- Two of these, one from each side, form the hinge of a robot thumb's middle joint and cover its ends. 800 a year.
- Datum: z = 0 at the outer face of the first link's ear, z pointing outward.
- Ear: 2 mm thick, with a 5 mm reamed bore. Its round outer face is 17.2 mm across.
- Middle link: starts at z = -2.1, with a 3 mm reamed bore. It turns 69° on this part.
- The centre of the joint must stay free for a drive lever: reach no deeper than z = -8.
- Load: 190 N across the hinge on each side.
- The outer end is in plain view and gets touched. Dry indoor air.

Pivot, plug and cover can be one turned piece, fitted with a single press from outside.

The plug is 5.02 mm across, a press fit in the 5 mm bore, with a lead-in at its inner end. Beyond it a journal of 2.97 mm runs 4.9 mm deep in the middle link and ends at z = -7.

The journal is a cantilever. With 190 N at the middle of its length it bends at 190 × 2.55 / (π × 2.97³ / 32) = 188 MPa. That is acceptable for 303 bar and would be uncomfortable in a soft alloy.

The head is 16.8 mm across and 1.6 mm thick, with a bevelled edge. It seats on the ear, which sets the depth, and stays 0.2 mm inside the ear's rim all round.

Stainless steel 303 turns cleanly and needs no paint where hands touch it. Tumbling and passivating finish it.

CAD program (CadQuery, mm):

```python
"""Thumb cap. Pressed into the housing's ear; its journal carries the middle link."""

import cadquery as cq

PLAY = 0.1
STUD_D = 5
THUMB_HALF = 9.5
EAR_FACE = 11.6
CAP_R = 8.4


def spun(profile):
    """Revolves corners (radius, z) about z."""
    return cq.Workplane("XZ").polyline(profile).close().revolve(360, (0, 0, 0), (0, 1, 0))


BASE_PIN = 3


def thumb_cap_profile():
    ear, journal = EAR_FACE - THUMB_HALF - PLAY, BASE_PIN / 2 - 0.015
    return [(0, -ear - 5), (journal - 0.3, -ear - 5), (journal, -ear - 4.7), (journal, -ear), (STUD_D / 2 - 0.2, -ear), (STUD_D / 2 + 0.012, 0.4 - ear), (STUD_D / 2 + 0.012, 0),
            (CAP_R, 0), (CAP_R, 0.9), (CAP_R - 0.7, 1.6), (0, 1.6)]


cap = spun(thumb_cap_profile())

result = cap
```
